A fused distribution board lies in a sealed plastic case. The lid closes the case and clamps the seals of its six plug headers.

Datum: the case's centre, x along its length.

- Case flange: 212 × 152 mm outside with 17 mm corners, 184 × 124 mm inside, with a foam seal along the inner edge.
- Header shrouds, x × y: round 26 mm at (60, 28) and (−60, −42); 25 × 26 at (60, −22); 26 × 18 at (−60, −10); 24 × 20 at (−60, 18); 20 × 20 at (−60, 46). Rectangular ones have 2 mm corners. Each has a sealing flange that reaches 3.5 mm beyond its shroud.
- Fuses: reached through a snap-in rubber cover for an opening of 46 × 102 mm with 6 mm corners, centred at (−14, 0).
- Screws: 4.8 mm at (±45, ±71) hold the lid; M5 at (±101, ±36) pass through lid and case.
- Damp air, vibration. 100 a year.

A hundred flat lids a year don't justify a moulding tool, and a flat sheet presses evenly on flat seals. I laser cut it from 2 mm aluminium 5052-H32 and leave it bare.

The outline repeats the case's flange, 212 × 152 mm with 17 mm corners. Each header window is 0.5 mm larger than its shroud on every side. That lets the headers' places vary a little, and still leaves 3 mm of sheet over each sealing flange to press it down.

The fuse window is 46 × 102 mm. The narrowest web, 7 mm, lies between the two upper windows on the left.

Eight 5.5 mm holes, right through at (±45, ±71) and (±101, ±36), take both kinds of screw. Without them the lid can't be screwed down, and nothing presses the seals. They are at most 90 mm apart along the rim, which keeps the foam pressed between them. Their centres lie 5 mm from the edge, so only 2.25 mm of sheet stands outside each hole. That is enough under a clamped head, but not for pulling sideways.

The model, in CadQuery:

```python
"""Power lid."""

import cadquery as cq

SOCKET_SIZES = {"M23": (26, 26), "Deutsch 4": (20, 20), "Deutsch 6": (24, 20), "Deutsch DTP 2": (18, 26), "Deutsch DTP 4": (25, 26)}
BOARD = (180, 120)
CASE_RIM = 14
CASE_SCREWS = (101, 36)
LID_T = 2
LID_SCREWS = (45, 71)
SCREW_HOLE = 5.5  # clears the 4.8 mm screws and the M5 ones
HEADERS = {
    "J1": ("M23 6", 60, 28, 0), "J2": ("Deutsch DTP 4", 60, -22, 0), "J3": ("M23 4", -60, -42, 90), "J4": ("Deutsch DTP 2", -60, -10, 90),
    "J5": ("Deutsch 6", -60, 18, 0), "J6": ("Deutsch 4", -60, 46, 0),  # no two alike, so that no plug fits another's place
}
FUSE_X, FUSE_WINDOW = -14, (46, 102)


def about(size, radius, x=0, y=0):
    return cq.Workplane("XY").center(x, y).rect(*size).extrude(LID_T).edges("|Z").fillet(radius)


def socket_size(plug):
    return SOCKET_SIZES.get(plug) or SOCKET_SIZES[plug.split()[0]]


CASE_INSIDE = (BOARD[0] + 4, BOARD[1] + 4)

lid = about((CASE_INSIDE[0] + 2 * CASE_RIM, CASE_INSIDE[1] + 2 * CASE_RIM), 3 + CASE_RIM)
lid = lid.cut(about(FUSE_WINDOW, 6, FUSE_X))

for plug, x, y, turn in HEADERS.values():
    wide, high = socket_size(plug)[::-1 if turn else 1]
    if plug.startswith("M"):
        lid = lid.cut(cq.Workplane("XY").center(x, y).circle((wide + 1) / 2).extrude(LID_T))
    else:
        lid = lid.cut(about((wide + 1, high + 1), 2.5, x, y))

screws = [(a * x, b * y) for x, y in (LID_SCREWS, CASE_SCREWS) for a in (1, -1) for b in (1, -1)]
result = lid.cut(cq.Workplane("XY").pushPoints(screws).circle(SCREW_HOLE / 2).extrude(LID_T))
```
